- Covers a hand window in the side of a robot's column, where a cable bundle comes out.
- Datum: the window's middle, x forward, y up. The window is 156 wide and 144 high with 24 mm corners, in a machined face 214 wide and 174 high.
- The bundle is 30 mm across and leaves square to the face at (54, -48). It has plugs on both ends and is already in place when the cover goes on.
- A slit rubber grommet protects the bundle: 38 mm hole, 2 mm panel, flange 46 mm across.
- Grit and knocks outside; no load.
- The cover comes off for service without unplugging anything.
- 500 a year.

The bundle can't be threaded through a closed hole, so the cover needs an open one. A 34 mm slot runs from the lower edge up into the 38 mm grommet hole. The cover slides down over the 30 mm bundle, and the slit grommet then closes round it.

The hole is concentric with the window's corner. The grommet's flange reaches 23 mm from its centre and the window's edge lies at 24, so straight below it only 1 mm of the slot stays open to the inside. Towards the window's middle, though, the window's lower edge runs on straight while the flange curves away, and at the slot's rear side the gap grows to 8.5 mm. Grit can enter there, so the cover as drawn also needs a patch of self-adhesive rubber over the slot below the grommet, 50 by 22 mm and cut out round the flange. Behind the patch the slot would still be open at the cover's lower edge, 34 mm wide and 2 mm deep, so a 34 by 13 mm piece of 2 mm self-adhesive rubber first fills the slot's foot, stuck to the column's face. For service the patch is peeled off, so that the slot can pass the bundle, and a new one is put on afterwards.

The grommet sets the thickness at 2 mm. Mild steel is laser cut, deburred and powder-coated; slot and hole cost no tooling.

The plate is 210 by 170 mm with 20 mm corners. It overlaps the window by 27 mm at the sides and 13 mm above and below, so the four M6 screws go in the wide side lands, 184 by 130 mm apart.

The model, in FreeCAD:

```python
"""Slot cover."""

import math
import FreeCAD as App
import Part
from FreeCAD import Vector

CLEARANCE = {3: 3.4, 4: 4.5, 5: 5.5, 6: 6.6, 8: 9, 10: 11, 12: 13.5, 16: 17.5, 24: 26}
SLOT_COVER = (210, 170, 20)  # length, width, corner
SLOT_COVER_SCREWS = (184, 130)
COVER_THICKNESS = 2
SLOT_GROMMET = (33, 38, COVER_THICKNESS)  # bore, outside, width
SLOT_GROMMET_AT, SLOT_WIDTH = Vector(54, -48, 0), 34  # it stands in the window's corner, and keeps the harness off both edges


def screwed_plate(pad, thickness, screws, openings=()):
    """A flat cover with four screw holes; openings: faces."""
    length, width, corner = pad
    plate = Part.makeBox(length, width, thickness, Vector(-length / 2, -width / 2, 0))
    plate = plate.makeFillet(corner, [e for e in plate.Edges if e.BoundBox.ZLength > thickness / 2])
    cutters = [
        Part.makeCylinder(CLEARANCE[6] / 2, thickness, Vector(x, y, 0))
        for x in (-screws[0] / 2, screws[0] / 2)
        for y in (-screws[1] / 2, screws[1] / 2)
    ]
    for opening in openings:
        cutters.append(opening.extrude(Vector(0, 0, thickness)))
    return plate.cut(cutters)


# the harness slides in from below
radius = SLOT_GROMMET[1] / 2
half = SLOT_WIDTH / 2
neck = -math.sqrt(radius**2 - half**2)  # where the slot's sides meet the circle
right = SLOT_GROMMET_AT + Vector(half, neck, 0)
left = SLOT_GROMMET_AT + Vector(-half, neck, 0)
arc = Part.Arc(right, SLOT_GROMMET_AT + Vector(0, radius, 0), left).toShape()
sides = Part.makePolygon([
    left,
    SLOT_GROMMET_AT + Vector(-half, -SLOT_COVER[1], 0),
    SLOT_GROMMET_AT + Vector(half, -SLOT_COVER[1], 0),
    right,
])
opening = Part.Face(Part.Wire([arc] + sides.Edges))

result = screwed_plate(SLOT_COVER, COVER_THICKNESS, SLOT_COVER_SCREWS, [opening])
Part.show(result)
```
